The core of a relay's coil must pull a steel armature across a 0.41 mm gap with at least 0.84 N when the coil gives 126 ampere-turns, and let it go when the current dies away. It passes through a bobbin 9.2 mm long, whose bore tapers from 5.26 mm at the armature's end to 5.1 mm. It also clamps that bobbin to a yoke 1.5 mm thick with a 3.9 mm hole. Above the yoke there is 0.7 mm of room; below the bobbin, the armature's closed position is 1.2 mm away. The works makes 1,000,000 a year and can't process pure magnetic iron.

With a plain 5 mm end the pull would be about 1.0 N before losses in the iron, too close to 0.84 N. A pole head 8 mm across has 2.56 times the area and raises that to 2.5 N.

The head is 1.2 mm thick, which brings its face to the armature's closed position and clamps the bobbin from below. A 5 mm shank fills the bore. At the far end it steps down to a 3.8 mm spigot, whose shoulder meets the yoke. The tail is riveted over to 4.8 mm across and 0.4 mm high, within the 0.7 mm available.

This stepped round shape suits cold heading from C10C wire: one blow extrudes the spigot, the next upsets the pole. No material is cut away.

Copper plating 0.015 mm thick keeps the steel faces slightly apart when closed, which helps the armature let go.

The model, in CadQuery:

```python
"""Core."""

import cadquery as cq

BLADE_T = 0.8
CONTACT_H = 0.7
GAP, OVERTRAVEL, NC_ARM_Z = 0.4, 0.3, 4.4  # the relay's contact gap, its overtravel, and the height of its lower contact arm
EYE_T = 0.4
YOKE_T = 1.5
YOKE_TOP = 21.3
CORE_D = 5
CORE_HEAD_D = 8
CORE_HEAD_H = 1.2
CORE_R = 0.2
SPIGOT_D = 3.8
CORE_RIVET_D = 4.8
CORE_RIVET_H = 0.4
ARMATURE_T = 1.5
LEAF_T = 0.2
NC_FACE = NC_ARM_Z + BLADE_T + CONTACT_H
POLE_Z = NC_FACE + CONTACT_H + EYE_T + LEAF_T + ARMATURE_T + GAP + OVERTRAVEL
BOBBIN_Z = POLE_Z + CORE_HEAD_H
BOBBIN_H = YOKE_TOP - YOKE_T - BOBBIN_Z

staked = True

core = (
    cq.Workplane("XY")
    .circle(CORE_HEAD_D / 2).extrude(CORE_HEAD_H)
    .faces(">Z").workplane().circle(CORE_D / 2).extrude(BOBBIN_H)
    .edges("%CIRCLE").fillet(CORE_R)
)
spigot = core.faces(">Z").workplane().circle(SPIGOT_D / 2)
if staked:
    core = (
        spigot.extrude(YOKE_T)
        .faces(">Z").workplane().circle(CORE_RIVET_D / 2).extrude(CORE_RIVET_H)
    )
else:
    core = spigot.extrude(YOKE_T + CORE_RIVET_H * (CORE_RIVET_D / SPIGOT_D) ** 2)
core = core.faces(">Z").edges().fillet(CORE_R)

result = core
```
